The hollow shank of a lathe tool holder needs a closure that keeps grease in and dirt out of its spring room. The shank offers a 35 mm counterbore, 2 mm deep, and ahead of its floor an M32 × 1.5 thread 12 mm long; a moving spring pack comes to within 10.5 mm of that floor, and nothing may stand out behind the shank. No spring force reaches the closure, but the pack's 6 mm stroke pumps air, any coolant that seeps past the seals must get out, and a fitter removes it for service with a hand tool.

With no load to carry, this can be a plain screwed plug in free-cutting steel 11SMnPb30, turned and threaded from bar and blackened. Its 34.8 mm head is 2 mm thick and fills the counterbore flush with the shank's end.

The plug reaches 10 mm ahead of the head, which leaves 0.5 mm to the spring pack at the end of its stroke. A 3 mm relief behind the thread lets the head seat flat and leaves 7 mm of thread, ample for a cover that thread lock holds.

Two 3 mm holes go right through, 11 mm either side of the centre. They take a pin spanner, let the spring room breathe and drain what seeps in, so no separate vent or hexagon is needed.

The part in CadQuery (millimetres):

```python
"""Rear cap. The origin lies under the head, which seats in the shank's counterbore."""

import cadquery as cq

BREAK = 0.5  # chamfer on the head's edge
GLAND_W = 2
GLAND_DEPTH = 1.2
CAP_D, CAP_HEAD = 35, 2
CAP_THREAD = 32
CAP_PLAY, CAP_L, CAP_RELIEF_D, CAP_RELIEF_W = 0.2, 12, 29.6, 3
SPANNER_D, SPANNER_R = 3, 11  # for a pin spanner; through them the spring room vents and drains into the turret's bore


def groove(x, r, depth=GLAND_DEPTH, width=GLAND_W):
    """The four corners of a groove in a half section, along +x."""
    return [(x, r), (x, r - depth), (x + width, r - depth), (x + width, r)]


r, tip = (CAP_D - CAP_PLAY) / 2, CAP_HEAD - CAP_L
cap = (
    cq.Workplane("XY")
    .polyline([
        (tip, 0), (tip, CAP_THREAD / 2 - 1), (tip + 1, CAP_THREAD / 2),
        *groove(-CAP_RELIEF_W, CAP_THREAD / 2, (CAP_THREAD - CAP_RELIEF_D) / 2, CAP_RELIEF_W)[:3],
        (0, r), (CAP_HEAD - BREAK, r), (CAP_HEAD, r - BREAK), (CAP_HEAD, 0),
    ])
    .close()
    .revolve(360, (0, 0, 0), (1, 0, 0))
    .copyWorkplane(cq.Workplane("YZ", origin=(CAP_HEAD, 0, 0)))
    .pushPoints([(-SPANNER_R, 0), (SPANNER_R, 0)])
    .hole(SPANNER_D)
)

result = cap
```
